Two flat bellows close a long slot in a cabinet and fold as an arm moves along it. One guide above and one below keep them in line; 200 are needed a year.

- Datum: slot centre height, and the front edges of two uprights, each 10 thick and 394 apart between centres.
- Each upright has M3 threads in its front edge, 39 above and 39 below the slot centre.
- Bellows: 92 high, lying 7.5 to 19.5 in front of the uprights.
- The left bellows begins 12 mm outside the left upright. The right one ends at the right upright.
- A frame 64 high, centred on the slot, travels between the guides just in front of the uprights.
- Room in front of the uprights: 22 mm.
- Load: only the bellows, under 0.1 kg.
- Upper and lower guide should be one part number.

The load is next to nothing, so stock angle will do: 6063, 20 x 20 x 2 mm, sawn to 416 mm, milled down to 16 mm on one leg and drilled. 20 x 16 mm is not a usual stock size, and a leg left at 20 mm would stand 3 mm into the frame's path.

The 20 mm flange carries the bellows and reaches 0.5 mm past their front. Mounted above and below, the flanges stand 94 mm apart inside, which gives the 92 mm bellows 1 mm of play at each edge. The 16 mm leg screws to the uprights and ends 1 mm short of the travelling frame.

The length covers both uprights and the 12 mm overhang on the left. That overhang makes the screw positions unsymmetrical, and the upper guide is the lower one turned over. So each piece has four 3.4 mm holes, at 191 and 203 mm on both sides of its middle. Two are used in either place, and one part serves both.

The part in build123d (millimetres):

```python
"""Bellows guide, drawn as the lower one.

x runs along it from its middle, y forward from the uprights' front edges, and z up from the flange's underside, 49 mm below the slot centre.
The side that the code calls FRONT lies against the uprights.
"""

from build123d import *

DOWN = (Align.CENTER, Align.CENTER, Align.MAX)
RIGHT = (1, 0, 0)
REAR = (0, 1, 0)
FRONT = (0, -1, 0)
ABOVE = (0, 0, 1)
CLEAR = {3: 3.4, 4: 4.5, 5: 5.5, 6: 6.6}
BED_X = -92
BED_L = 384
UPRIGHT_T = 10
UPRIGHTS_X = (BED_X - (BED_L + UPRIGHT_T) / 2, BED_X + (BED_L + UPRIGHT_T) / 2)
BELLOWS_SPACER_L = 12  # the left bellows begins this far outside the left upright
GUIDE_W = 20
GUIDE_H = 16
GUIDE_T = 2
GUIDE_SCREW = 10
GUIDE_L, GUIDE_X = BED_L + 2 * UPRIGHT_T + BELLOWS_SPACER_L, BED_X - BELLOWS_SPACER_L / 2
GUIDE_HOLES_X = [x - GUIDE_X for x in UPRIGHTS_X]


def facing(point, way, x=None):
    """A place whose z points the given way."""
    return Location(Plane(origin=point, z_dir=way, x_dir=x or (REAR if abs(way[0]) == 1 else RIGHT)))


def drill(d, depth, places, way=ABOVE):
    """Holes sunk into the face that looks the given way."""
    with Locations(*[facing(p, way) for p in places]):
        Cylinder(d / 2, depth, align=DOWN, mode=Mode.SUBTRACT)


with BuildPart() as guide:
    with BuildSketch(Plane.YZ):
        Polygon((0, 0), (GUIDE_W, 0), (GUIDE_W, GUIDE_T), (GUIDE_T, GUIDE_T), (GUIDE_T, GUIDE_H), (0, GUIDE_H), align=None)
    extrude(amount=GUIDE_L / 2, both=True)
    drill(CLEAR[3], GUIDE_T, [(s * x, 0, GUIDE_SCREW) for x in GUIDE_HOLES_X for s in (-1, 1)], FRONT)  # two serve the lower guide, the other two the upper

result = guide.part
```
